- Upper half of a table-top air pump unit: visible cover, and carrier of the control panel.
- Datum: centre of the unit's underside; x to the front, z up. Top at z 64.
- Lower half: rim at z 22, 132 (x) x 160 mm, R32, with a lip 1 mm thick and 2 mm high, 1.2 mm in. Its pillars at (±47, ±61) end at z 46 and bring 2.9 mm screws from below.
- Panel: closed sheet, 115.6 x 143.6 x 1.5 mm, R23.8, flush with the top and taped down.
- Circuit board: top face at z 54, 2.2 mm screws from below at x -33 and 37, y ±50.
- On it: five 12 mm springs that press on the panel (x 29, 21 mm apart), a display of 19 x 50.3 mm at x -20, and nine lamps on an arc of R70 centred at x -63, 5.5° apart.
- Front openings at z 22: air socket 11.5 mm at y 20, USB plug at y -37, jack at y -18.
- A warm motor lies near the rear wall at y -36. 20,000 a year.

The user sees and wipes this part, so screws and slots stay off its top. It is moulded in ABS with 2.2 mm walls that lean 1.5°.

The top is a frame round a recess 1.6 mm deep. The panel lies in it with 0.2 mm of play, and ends flush, so that no step holds dirt: 1.5 mm of panel and 0.1 mm of tape fill the depth. In a recess only as deep as the panel is thick, the tape would lift the panel 0.1 mm above the frame. The recess has a 2 mm floor that supports the panel and gives the tape a surface. Windows in it let the key springs touch the panel, and let display and lamps shine through.

Four bosses hang from this floor to z 46 and meet the pillars of the lower half. Four slimmer ones hold the board at z 54. Panel and board thus locate from one moulding, which keeps each spring under its key.

Nine slots, 16 mm high, let the motor's warm air out through the rear wall. Like the notches for the sockets, they open at the seam, so the mould needs no slides.

The model, in FreeCAD:

```python
"""Upper shell."""

import math

import FreeCAD as App
import Part
from FreeCAD import Vector

WALL, LIP_T, LIP_H, LIP_PLAY = 2.2, 1, 2, 0.15  # of all shells
UNIT_X, UNIT_Y, UNIT_CORNER, UNIT_EDGE = 132, 160, 32, 5
UNIT_H = 64
SEAM = 22
UPPER_DRAFT = 1.5
RIM = 8
PANEL_T = 1.5
TAPE_T = 0.1  # between the panel and the floor of its recess
PAN_T = 2
KEY_X = 29
KEY_PITCH = 21
KEYS = [(KEY_X, k * KEY_PITCH) for k in range(-2, 3)]
LEVEL_X, LEVEL_R, LEVEL_STEP, LEVEL_TICK = 7, 70, 5.5, 4.5
LEVELS = [k * LEVEL_STEP for k in range(-4, 5)]
DISPLAY_X = -20
DISPLAY_SIZE = (19, 50.3, 8)
SPRING_D = 12
SHELL_SCREWS = [(x, y) for x in (-47, 47) for y in (-61, 61)]
WELL_TOP = 46
BOSS_D = 6
PILOT_D = 2.3
SMALL_BOSS_D = 5
SMALL_PILOT_D = 1.7
BOARD_T = 1.6
MAIN_BOARD_Z = 52.4
MAIN_BOARD_SCREWS = [(x, y) for x in (-33, 37) for y in (-50, 50)]
USB_AT = (60.7, -37)
JACK_AT = (57.2, -18)
PUMP_AT = (-34, 8)
PUMP_HEAD = 29
MOTOR_LENGTH = 31
SLOT_WIDTH = 2
SLOT_PITCH = 5
SLOT_LENGTH = 16
WALL_SLOTS = 9
TEE_AT = (10, 20)
SOCKET_NECK = 11.5
MOTOR_Y = PUMP_AT[1] - PUMP_HEAD - MOTOR_LENGTH / 2
MAIN_TOP = MAIN_BOARD_Z + BOARD_T
PAN_TOP = UNIT_H - PANEL_T - TAPE_T


def rounded_rectangle(width, length, radius, z):
    """The wire of a rounded rectangle around the z axis."""
    x, y = width / 2 - radius, length / 2 - radius
    corners = [(x, y, 0), (-x, y, 90), (-x, -y, 180), (x, -y, 270)]
    arcs = [Part.makeCircle(radius, Vector(cx, cy, z), Vector(0, 0, 1), a, a + 90) for cx, cy, a in corners]
    edges = []
    for arc, following in zip(arcs, arcs[1:] + arcs[:1]):
        edges += [arc, Part.makeLine(arc.Vertexes[-1].Point, following.Vertexes[0].Point)]
    return Part.Wire(edges)


def notch(width, length, at):
    """The room of a round notch along +x."""
    return Part.makeCylinder(width / 2, length, at, Vector(1, 0, 0))


def post(d, z0, z1, draft=1):
    """A round post or hole that is d across at z1, and grows by its draft toward z0."""
    grown = d / 2 + abs(z1 - z0) * math.tan(math.radians(draft))
    radii = (grown, d / 2) if z0 < z1 else (d / 2, grown)
    return Part.makeCone(*radii, abs(z1 - z0), Vector(0, 0, min(z0, z1)))


def tub(inset, z0, z1, draft, edge=0):
    """The unit's plan, inset at z0, drawn to z1 with a draft and a rounded far edge."""
    far_inset = inset + abs(z1 - z0) * math.tan(math.radians(draft))
    plans = [rounded_rectangle(UNIT_X - 2 * i, UNIT_Y - 2 * i, UNIT_CORNER - i, z)
             for i, z in ((inset, z0), (far_inset, z1))]
    part = Part.makeLoft(plans, True, True)
    if edge:
        part = part.makeFillet(edge, [e for e in part.Edges if abs(e.CenterOfMass.z - z1) < 1e-4])
    return part


def port_notches(reach=8):
    """Air socket, USB plug and mirror jack pass through the front wall at the seam."""
    front = UNIT_X / 2 - 2 * WALL
    width, height = 13, 7.2
    side = (width - height) / 2
    usb = Part.makeBox(reach, 2 * side, height, Vector(front, USB_AT[1] - side, SEAM - height / 2))
    usb = usb.multiFuse([notch(height, reach, Vector(front, USB_AT[1] + y, SEAM)) for y in (-side, side)])
    return [notch(SOCKET_NECK + 0.1, reach, Vector(front, TEE_AT[1], SEAM)), usb.removeSplitter(),
            notch(9, reach, Vector(front, JACK_AT[1], SEAM))]


def wall_slots():
    """The motor's warm air leaves by these slots in the rear wall."""
    x = -UNIT_X / 2 - 1
    low = (SLOT_WIDTH + 0.3) / 2
    high = low - SLOT_LENGTH / math.tan(math.radians(89))
    slots = []
    for k in range(WALL_SLOTS):
        y = MOTOR_Y + SLOT_LENGTH + (k - (WALL_SLOTS - 1) / 2) * SLOT_PITCH
        outline = Part.makePolygon([
            Vector(x, y - low, SEAM),
            Vector(x, y + low, SEAM),
            Vector(x, y + high, SEAM + SLOT_LENGTH),
            Vector(x, y - high, SEAM + SLOT_LENGTH),
            Vector(x, y - low, SEAM),
        ])
        slots.append(Part.Face(outline).extrude(Vector(WALL + 2, 0, 0)))
    return slots


pan = PAN_TOP - PAN_T
shell = tub(0, SEAM, UNIT_H, UPPER_DRAFT, UNIT_EDGE)
shell = shell.cut(tub(WALL, SEAM, UNIT_H - WALL, UPPER_DRAFT, UNIT_EDGE - WALL))
shell = shell.cut(tub(WALL - LIP_T - LIP_PLAY, SEAM, SEAM + LIP_H + 0.2, 0))
shell = shell.fuse(tub(RIM - PAN_T, UNIT_H - WALL, pan, 3)).removeSplitter()
shell = shell.cut(tub(RIM, UNIT_H, PAN_TOP, 1))
shell = shell.cut(port_notches() + wall_slots())

bosses, pilots = [], []
for x, y in SHELL_SCREWS:
    bosses.append(post(BOSS_D, pan, WELL_TOP).translated(Vector(x, y, 0)))
    pilots.append(post(PILOT_D - 0.25, WELL_TOP, pan, 0.55).translated(Vector(x, y, 0)))
for x, y in MAIN_BOARD_SCREWS:
    bosses.append(post(SMALL_BOSS_D, pan, MAIN_TOP).translated(Vector(x, y, 0)))
    pilots.append(post(SMALL_PILOT_D - 0.12, MAIN_TOP, pan + 0.3, 0.55).translated(Vector(x, y, 0)))
shell = shell.multiFuse(bosses).removeSplitter().cut(pilots)

# Windows for the key springs, the level lamps and the display
windows = [Part.makeCylinder(SPRING_D / 2 + 1, PAN_T, Vector(x, y, pan)) for x, y in KEYS]
for angle in LEVELS:
    window = Part.makeBox(3, LEVEL_TICK, PAN_T, Vector(LEVEL_X - 3 / 2, -LEVEL_TICK / 2, pan))
    windows.append(window.rotated(Vector(LEVEL_X - LEVEL_R, 0, 0), Vector(0, 0, 1), angle))
display = Part.Face(rounded_rectangle(DISPLAY_SIZE[0] + 1.5, DISPLAY_SIZE[1] + 1.5, 1, pan))
windows.append(display.extrude(Vector(0, 0, PAN_T)).translated(Vector(DISPLAY_X, 0, 0)))
shell = shell.cut(windows)

result = shell.removeSplitter()
Part.show(result)
```
